Front panel of a rolling under-bed: it is the visible face and the part people pull. Heights are from the panel's lower edge, lengths from its middle.

- It runs between posts 1,973 mm apart, under a rail at 279 mm. Fingers reach over its top edge.
- Stops, 100 mm long, centred at ±745 mm, hang down to 249 mm and meet its back face in the plane of the rail's inner face. The rail is 25 mm thick; the two show faces must agree within 5 mm.
- The box's sides, outer faces 1,947 mm apart, butt on the back.
- A cleat has six screws at 340 mm pitch, 12 mm up. Battens at ±949.5 mm have screws at 16, 68, 120, 172 and 224 mm. All reach 15 mm in.
- Walnut strip, 2 mm thick, will cover the top and ends.
- Load: a 750 N slam on one stop.
- 2,000 a year.

A panel this wide would move with the seasons in solid wood, so it is walnut-veneered plywood, 22 mm thick. It ends 3 mm behind the rail's face, and the 15 mm pilot holes from behind leave 7 mm to the show face.

With its edge strips the panel measures 1,953 x 259 mm. That leaves 10 mm to each post, 20 mm under the rail for fingertips, and 10 mm of overlap on the stops. A taller panel would catch the stops better but close the finger gap.

The board itself is sawn to 1,949 x 257 mm, so the strips bring it to size. The lower edge has no strip, as it faces the floor. Sixteen blind holes are drilled in the back, six for the cleat and five for each batten; nothing breaks through the front.

The model, in CadQuery:

```python
"""Trundle front. Its back faces +y; z = 0 is 61 mm above its lower edge, at mid-height of the box's 122 mm walls."""

import cadquery as cq

LENGTH = 2057
MATTRESS_L = 1905
EDGING = 2  # walnut edging closes the plywood's show edges, thickness
POST = 42
SPAN = LENGTH - 2 * POST
CLEAT_W = 45
CLEAT_H = 24
CLEAT_SCREWS = 6
CLEAT_SCREW_PITCH = 340
WELL_L = MATTRESS_L + 12
WALL_H = 122
FRONT_T, FRONT_H, FRONT_L = 22, 259, SPAN - 20  # leaves 20 for the fingers under the rail
BLOCK_T = 18
BLOCK_X = (WELL_L - BLOCK_T) / 2
BATTEN_L, BATTEN_SCREWS, BATTEN_SCREW_PITCH = 240, 5, 52  # holds the front when the stops strike it
PILOT = 2.8
CLEAT_SCREW_L = 60
WALL_PILOT_DEPTH = CLEAT_SCREW_L - CLEAT_W
BOTH = (-1, 1)


def row(count, pitch, middle=0):
    return [middle + (i - (count - 1) / 2) * pitch for i in range(count)]


CLEAT_SCREW_X = row(CLEAT_SCREWS, CLEAT_SCREW_PITCH)
LOWER_CLEAT_Z = (CLEAT_H - WALL_H) / 2
BATTEN_SCREW_Z = row(BATTEN_SCREWS, BATTEN_SCREW_PITCH, (BATTEN_L - WALL_H) / 2)


def wall_pilots(block_z):
    """(x, z) of the screws of a trundle wall's cleat and its two blocks or battens."""
    return [(x, LOWER_CLEAT_Z) for x in CLEAT_SCREW_X] + [(s * BLOCK_X, z) for s in BOTH for z in block_z]


length = FRONT_L
thickness = FRONT_T
height = FRONT_H
block_z = BATTEN_SCREW_Z

piece = cq.Workplane("XY", origin=(0, 0, -WALL_H / 2)).box(
    length - 2 * EDGING, thickness, height - EDGING, centered=(True, True, False)
)
pilots = (
    cq.Workplane("XZ", origin=(0, thickness / 2, 0))
    .pushPoints(wall_pilots(block_z))
    .circle(PILOT / 2)
    .extrude(WALL_PILOT_DEPTH)
)

result = piece.cut(pilots)
```
